A small motor is cooled by a fan pressed on its 20 mm shaft (20.04 mm over a knurl), running at up to 3,030 rpm in warm air and in either direction. The fan goes on from the pulley's end and stops against a 22.8 mm collar; from that collar there are 13.5 mm to the bearing, and tie rods leave a circle of 90 mm free. Air arrives through a 52 mm eye on the collar's side and leaves through slots in the end wall behind the fan. The yearly need is 2,000.

The direction can change, so the nine blades are straight and radial. They stand on a disc 84 mm across, which clears the tie rods by 3 mm. Air enters near the hub, is thrown outward and passes over the disc's rim to the slots behind.

The blades run from 20 to 40 mm from the axis, so their inner ends lie within the eye. They are 1.4 mm thick and 9.5 mm high. With the 2.5 mm disc the fan is 12 mm long and stays 1.5 mm off the bearing.

Glass-filled nylon stands the warmth and grips the knurl. It is moulded in a simple two-part tool, as all blades draw along the axis with 0.8° of taper. The bore is reamed to 19.96 mm after moulding, for a press fit of 0.08 mm, and countersunk at the end that meets the shaft first. The hub is 25 mm across and rounded into the disc.

The part in FreeCAD (millimetres):

```python
"""Fan. Radial blades on a disc. Either way round, they draw air along the armature and throw it over the disc's rim to the vents.

z runs from the disc's back, on the bearing's side, to the hub's end at 12, which stops against the collar.
"""

import math

import FreeCAD as App
import Part
from FreeCAD import Vector

PRESS = 0.04
LEAD_IN = 0.5
ROOT_R = 0.8  # where the blades grow from the disc
FAN_D = 84
FAN_L = 12
FAN_T = 2.5
FAN_BLADES = 9
BLADE_T = 1.4
BLADE_R = (20, 40)
FAN_HUB_D = 25
SHAFT_D = 20
FAN_BORE, FAN_SINK_D = SHAFT_D - PRESS, SHAFT_D + 2 * LEAD_IN


def slot(r, z):
    """Outline of a blade along x at height z, with end radius r."""
    x0, x1 = BLADE_R[0] + BLADE_T / 2, BLADE_R[1] - BLADE_T / 2
    a, b, c, d = Vector(x0, -r, z), Vector(x1, -r, z), Vector(x1, r, z), Vector(x0, r, z)
    return Part.Wire([
        Part.LineSegment(a, b).toShape(),
        Part.Arc(b, Vector(x1 + r, 0, z), c).toShape(),
        Part.LineSegment(c, d).toShape(),
        Part.Arc(d, Vector(x0 - r, 0, z), a).toShape(),
    ])


hub = FAN_HUB_D / 2
bore, sink = FAN_BORE / 2, FAN_SINK_D / 2

# disc and hub, with the countersunk bore
half = [
    (bore, 0), (FAN_D / 2, 0), (FAN_D / 2, FAN_T), (hub, FAN_T),
    (hub - 0.2, FAN_L), (sink, FAN_L), (bore, FAN_L - (sink - bore)), (bore, 0),
]
profile = Part.Face(Part.makePolygon([Vector(x, 0, z) for x, z in half]))
fan = profile.revolve(Vector(0, 0, 0), Vector(0, 0, 1), 360)
corner = [e for e in fan.Edges if isinstance(e.Curve, Part.Circle) and abs(e.Curve.Radius - hub) < 1e-4]
fan = fan.makeFillet(FAN_T / 2, corner)

# blades, with 0.8 degrees of draft
height = FAN_L - FAN_T
top_r = BLADE_T / 2 - height * math.tan(math.radians(0.8))
blade = Part.makeLoft([slot(BLADE_T / 2, FAN_T), slot(top_r, FAN_L)], True, True)
blades = [blade.rotated(Vector(0, 0, 0), Vector(0, 0, 1), i * 360 / FAN_BLADES) for i in range(FAN_BLADES)]
fan = fan.fuse(blades).removeSplitter()

# the rim and the hub have their centres on the axis, the blades' roots don't
roots = [
    e for e in fan.Edges
    if abs(e.CenterOfMass.z - FAN_T) < 1e-4 and math.hypot(e.CenterOfMass.x, e.CenterOfMass.y) > hub
]
fan = fan.makeFillet(ROOT_R, roots)

result = fan
Part.show(result)
```
